The lead of an IP67 servo leaves through the case wall, and we need 3,000 a year of the piece that seals it and holds it against a pull.

The lead is flat: three bonded cores of 1.3 mm, 3.9 mm wide in all. The wall is 1.15 mm thick, with a notch 5.6 mm wide and 3.6 deep, open at the case joint. Its inside is flat for 2.1 mm to each side of the notch's middle, then curves inward with a radius of 3.3 mm. The lead's middle lies 1.9 mm below the joint. The other half of the case closes the notch from above, and a 0.6 mm sealing ring crosses it there.

Behind the wall, the upper half's lip hangs 1 mm below the joint, and the floor is 5.7 mm below it. The cores turn upward to the board right behind the wall. Outside, a moving bracket sweeps past 15.5 mm from the wall and pushes the lead about.

Sealing by squeeze in a notch calls for rubber, so this is a moulded NBR piece with the lead's own outline as its hole.

The waist in the wall is 0.25 mm larger than the notch on every side. Below the lead that is 1.3 mm of rubber pressed into 1.05, about a fifth. The sealing ring presses into its top.

A pull on the grommet is taken by a rim behind the wall, 1.5 mm thick, which reaches 1.5 mm past the notch below and on both sides. Toward its two sides it thins to 0.65 mm, as the wall curves in there. It ends 0.1 mm under the lip, so it doesn't hold the case open. Above the lead the rim is cut away, and the cores rise through the gap to the board.

The rim holds only the grommet, and the squeeze in the wall alone wouldn't hold the lead in it well enough: about 1 MPa on 12 mm², with a friction of 0.5, is 6 N, and a harder pull would drag on the solder joints. So the lead is glued into the hole with cyanoacrylate, over the sleeve's full 5 mm, before it is soldered to the board. That is 51 mm² of glue, which at only 1 MPa bears 50 N. The cores need PVC insulation, as the glue doesn't hold on silicone.

Outside, a sleeve of 6.8 x 4 mm runs 5 mm along the lead and spreads its bending. It tapers by 3 degrees and stays 10 mm clear of the moving bracket.

The model, in FreeCAD:

```python
"""Grommet, as it lies in the case: the joint is at z = 11, with the notch below it, and the wall's outside at x = -10. The lead leaves toward -x."""

import math
import FreeCAD as App
import Part
from FreeCAD import Vector

CASE_L = 40
AXIS_END = 10  # output axis to the near end
CASE_X = CASE_L / 2 - AXIS_END  # middle of the case
REAR_H = 11
REAR_JOINT = REAR_H
MOUTH_SIDE, MOUTH_SLANT, MOUTH_R = 8.85, 8.7, 3.3  # the eight-sided line inside the seals: to its sides, to its slanted sides, its corners
LIP_H = 1
LIP_IN = -0.85
BAY_R = MOUTH_R + LIP_IN
WIRE_D, LEAD_Z = 1.3, 9.1
NOTCH_W, NOTCH_DEPTH = 5.6, 3.6
GROMMET_L, GROMMET_W, GROMMET_T, GROMMET_R = 5, 6.8, 4, 0.8
GROMMET_RIM, RIM_PLAY = 1.5, 0.1  # the rim ends under the lip of the case's upper half
GROMMET_SQUEEZE = 0.25  # a fifth of the rubber between lead and notch


def mouth(grow=0):
    """The eight-sided line on which lips, openings and seals lie."""
    radius = max(MOUTH_R + grow, BAY_R)
    far = MOUTH_SIDE + grow - radius
    near = (MOUTH_SLANT + grow - radius) * math.sqrt(2) - far
    end = [(near, -far), (far, -near), (far, near), (near, far)]
    return [(2 * CASE_X + x, y, radius) for x, y in end] + [(-x, -y, radius) for x, y in end]


def rounded_rectangle(width, height, radius):
    x, y = width / 2 - radius, height / 2 - radius
    return [(-x, -y, radius), (x, -y, radius), (x, y, radius), (-x, y, radius)]


def tangents(outline):
    """For each corner arc: where it begins, its middle, and where it ends."""
    normals = []
    for (x, y, r), (u, v, s) in zip(outline, outline[1:] + outline[:1]):
        normals.append(math.atan2(v - y, u - x) - math.acos((r - s) / math.hypot(u - x, v - y)))
    arcs = []
    for (x, y, r), a, b in zip(outline, normals[-1:] + normals, normals):
        sweep = (b - a) % math.tau
        arcs.append([Vector(x + r * math.cos(t), y + r * math.sin(t), 0) for t in (a, a + sweep / 2, a + sweep)])
    return arcs


def outline_wire(outline):
    arcs = tangents(outline)
    edges = []
    for arc, following in zip(arcs, arcs[1:] + arcs[:1]):
        edges.append(Part.Arc(*arc).toShape())
        edges.append(Part.makeLine(arc[2], following[0]))
    return Part.Wire(edges)


def lead_face():
    """The section of the flat lead: three bonded cores."""
    r = WIRE_D / 2
    x, y = r * math.sqrt(3) / 2, r / 2  # where the web meets a core
    half = [
        Part.Arc(Vector(WIRE_D + r, 0, 0), Vector(WIRE_D, r, 0), Vector(WIRE_D - x, y, 0)).toShape(),
        Part.makeLine(Vector(WIRE_D - x, y, 0), Vector(x, y, 0)),
        Part.Arc(Vector(x, y, 0), Vector(0, r, 0), Vector(-x, y, 0)).toShape(),
        Part.makeLine(Vector(-x, y, 0), Vector(x - WIRE_D, y, 0)),
        Part.Arc(Vector(x - WIRE_D, y, 0), Vector(-WIRE_D, r, 0), Vector(-WIRE_D - r, 0, 0)).toShape(),
    ]
    other = [edge.rotated(Vector(0, 0, 0), Vector(0, 0, 1), 180) for edge in half]
    return Part.Face(Part.Wire(half + other))


notch_floor = REAR_JOINT - NOTCH_DEPTH
outside = App.Placement(
    Vector(-AXIS_END, 0, LEAD_Z),
    App.Rotation(Vector(0, 1, 0), Vector(0, 0, -1), Vector(-1, 0, 0)),
)
inside = Part.Face(outline_wire(mouth())).extrude(Vector(0, 0, 2 * REAR_H))

# rim behind the wall, below and on both sides of the notch, which takes a pull on the lead
rim_w = NOTCH_W + 2 * GROMMET_RIM
rim = Part.makeBox(
    2 * GROMMET_RIM,
    rim_w,
    GROMMET_RIM + NOTCH_DEPTH - LIP_H - RIM_PLAY,
    Vector(-MOUTH_SIDE - GROMMET_RIM, -rim_w / 2, notch_floor - GROMMET_RIM),
).common(inside)

# the cores rise out of it to the board
rim = rim.cut(Part.makeBox(
    3 * GROMMET_RIM,
    3 * WIRE_D,
    NOTCH_DEPTH,
    Vector(-MOUTH_SIDE - 1.5 * GROMMET_RIM, -1.5 * WIRE_D, LEAD_Z),
))

# waist; the case seal crosses it and presses into it
waist_w = NOTCH_W + 2 * GROMMET_SQUEEZE
waist = Part.makeBox(
    GROMMET_L,
    waist_w,
    NOTCH_DEPTH + 2 * GROMMET_SQUEEZE,
    Vector(-AXIS_END, -waist_w / 2, notch_floor - GROMMET_SQUEEZE),
).cut(inside)

# strain relief
inset = GROMMET_L * math.tan(math.radians(3))
root = outline_wire(rounded_rectangle(GROMMET_W, GROMMET_T, GROMMET_R))
tip = outline_wire(rounded_rectangle(GROMMET_W - 2 * inset, GROMMET_T - 2 * inset, GROMMET_R - inset))
tip.translate(Vector(0, 0, GROMMET_L))
relief = Part.makeLoft([root, tip], True, True).transformed(outside.toMatrix())

grommet = rim.fuse(waist).fuse(relief).removeSplitter()

# the lead is glued in, over the sleeve's full length
lead = lead_face().translated(Vector(0, 0, -GROMMET_L)).extrude(Vector(0, 0, 2 * GROMMET_L))
grommet = grommet.cut(lead.transformed(outside.toMatrix())).removeSplitter()

result = grommet
Part.show(result)
```
